Inside each powered joint of a robot arm, a gear motor has to be fixed to the end of the joint's hub, on the axis of its pinion. Requirements, measured from the hub's flat end face:
- The motor's face stands 6 mm away, so that the cross holes of motor shaft and pinion shaft meet.
- The motor has a 16 mm pilot, 2 long, a 32 mm body, and four M3 threads on a 26 mm circle at 45 degrees.
- From the hub stands a bearing sleeve's tail, 18 mm across and 2 high. It is the centring reference.
- The hub has two M4 threads, 20.5 mm either side of the axis.
- Torque up to 2.3 N m, when the motor's brake holds.
- All of it goes into tubes of 55 × 35 and 53 × 45 mm inside, and cables must get past.
- 60 a year.

Alignment of motor and pinion decides this part. An 18 mm seat on one side takes the sleeve's tail and a 16 mm bore on the other takes the motor's pilot. Both are bored in one set-up, so they share an axis.

It is milled from 6061, 6 mm thick as the shafts require. The M3 heads are sunk 3.3 mm into the hub side, since that face lies flat on the hub; 2.7 mm stays under them. The two M4 screws go in from the motor's side, where their heads clear the 32 mm body by 1 mm.

The outline is 52 × 32 mm with its four corners cut away, which leaves room for the leads between flange and tube. Across the M4 screws, 2.3 N m is only 2.3 / 0.041 = 56 N.

The model, in FreeCAD:

```python
"""Motor flange. z runs along the pinion's axis from the joint's axis toward the motor; the hub's end face is at z = 74."""

import math
import FreeCAD as App
import Part
from FreeCAD import Vector

UP = Vector(0, 0, 1)
DOWN = Vector(0, 0, -1)
CLEAR = {2: 2.4, 2.5: 2.9, 3: 3.4, 4: 4.5, 5: 5.5, 6: 6.6, 8: 9, 10: 11, 12: 13.5}  # ISO 273 medium holes
CAP_HEAD = {2: 3.8, 2.5: 4.5, 3: 5.5, 4: 7, 5: 8.5, 6: 10, 8: 13}  # ISO 4762
LEAD_IN = 0.3  # chamfer on seats, spigots and shaft ends


def polar(r, angle):
    return r * math.cos(math.radians(angle)), r * math.sin(math.radians(angle))


def circle_of(r, n, z=0, first=0):
    return [Vector(*polar(r, first + k * 360 / n), z) for k in range(n)]


MOTORS = {
    "joint": {"pilot": (16, 2), "screws": (26, 3, 4)},
}


def motor_screws(kind, z=0):
    circle, _, count = MOTORS[kind]["screws"]
    return circle_of(circle / 2, count, z, 45 if count == 4 else 0)


SPIGOT_END = 74
FLANGE_T = 6
SLEEVE_TAIL = 18
MOTOR_FACE, MOTOR_SCREW_SUNK = SPIGOT_END + FLANGE_T, 3.3
FLANGE_SCREWS = [Vector(x, 0, MOTOR_FACE) for x in (-20.5, 20.5)]


def prism(corners, z0, z1):
    """Extrudes an outline from z0 to z1."""
    points = [Vector(x, y, z0) for x, y in corners]
    face = Part.Face(Part.makePolygon(points + points[:1]))
    return face.extrude(Vector(0, 0, z1 - z0))


def drill(shape, places, d, depth, way=UP):
    """Drills holes from their mouths; way points out of the work, as a screw's head does."""
    for place in places:
        shape = shape.cut(Part.makeCylinder(d / 2, depth, place, way * -1))
    return shape


def seat(shape, places, d, depth, way=UP, lead_in=LEAD_IN):
    """A bored or reamed seat with a lead-in at its mouth."""
    shape = drill(shape, places, d, depth, way)
    for place in places:
        shape = shape.cut(Part.makeCone(d / 2 + lead_in, d / 2, lead_in, place, way * -1))
    return shape


def counterbore(shape, places, m, depth, sunk, way=UP):
    shape = drill(shape, places, CLEAR[m], depth, way)
    return drill(shape, places, CAP_HEAD[m] + (0.5 if m < 4 else 1), sunk, way)


def both_sides(half):
    return [*half, *[(x, -y) for x, y in half[::-1]]]


def make_motor_flange():  # in the pinion's frame; its corners are cut away for the leads
    flange = prism(both_sides([(-26, 6), (-13, 16), (13, 16), (26, 6)]), SPIGOT_END, MOTOR_FACE)
    flange = flange.makeFillet(4, [e for e in flange.Edges if e.BoundBox.ZLength > FLANGE_T / 2])
    flange = seat(flange, [Vector(0, 0, SPIGOT_END)], SLEEVE_TAIL, 2.5, DOWN)
    flange = seat(flange, [Vector(0, 0, MOTOR_FACE)], MOTORS["joint"]["pilot"][0] + 0.02, FLANGE_T)
    flange = counterbore(flange, motor_screws("joint", SPIGOT_END), 3, FLANGE_T, MOTOR_SCREW_SUNK, DOWN)
    flange = drill(flange, FLANGE_SCREWS, CLEAR[4], FLANGE_T)
    return flange.removeSplitter()


result = make_motor_flange()
Part.show(result)
```
